The drive housings at a robot's shoulder are closed by plastic caps. This gasket keeps dust and splashes out (IP54) and must survive several openings for service.

It lies on the housing's end face: a rim from Ø142 to Ø151, widened by four Ø10 bosses on Ø140 at 45°, 135° and so on. The cap assembly presses on it from Ø126 to Ø149, and stops 1.8 mm above the face. It stops on four feet, one at each M3 screw, 5.9 mm wide and running from the screw out to the rim, and on a lip that surrounds the gasket, from Ø149.2 to Ø151. Between its screws the cap bows up slightly.

The cap's moulding gate may leave a small vestige at radius 66, midway between two screws. It must not press on the gasket. Each arm has two of these joints, so we need 2,000 a year.

Closed-cell nitrile foam follows a bowed cap at low force, and a steel-rule die cuts the whole outline in one stroke. The sheet is 3 mm thick and is pressed to 1.8. That is 40%, which leaves some squeeze midway between the screws where the cap lifts.

The ring is Ø127 by Ø149. At each screw a 6.2 mm notch, open to the outside, lets the foot stand directly on the housing. The foam passes inside the screw with 3.4 mm of width, 1.9 of it on the boss, so water that follows the thread stays outside the seal.

The gate's vestige gets an Ø8 scallop in the bore, reaching out to radius 67. The rim beyond it still seals. There are four scallops, one in each gap, so the gasket fits in any of its four positions and either way up.

The model, in CadQuery:

```python
"""Shoulder cap gasket."""

import cadquery as cq

LEAD = 0.5  # the scallops reach this far past the edge of the cap's flange
BUTTON_HEAD = {2.5: (4.7, 1.4), 3: (5.7, 1.65), 4: (7.6, 2.2)}
RING_LIP = 0.9
CAP_FLANGE = 1.5
GATE_RELIEF = 8

d, cap_d = 151, 130
bolt_m, bolt_count, bolt_circle, bolt_first = 3, 4, 140, 45
gasket = 3

gasket_d = d - 2 * RING_LIP - 0.2
gasket_bore, gasket_notch = cap_d - 3, BUTTON_HEAD[bolt_m][0] + 0.5
gate_relief_at = (cap_d - GATE_RELIEF) / 2 + CAP_FLANGE + LEAD

result = (
    cq.Workplane("XY")
    .circle(gasket_d / 2)
    .circle(gasket_bore / 2)
    .extrude(gasket)
    .polarArray(d / 2, bolt_first, 360, bolt_count)
    .slot2D(d - bolt_circle + gasket_notch, gasket_notch)
    .cutBlind(gasket)
    .polarArray(gate_relief_at, bolt_first + 45, 360, bolt_count)
    .circle(GATE_RELIEF / 2)
    .cutBlind(gasket)
)
```
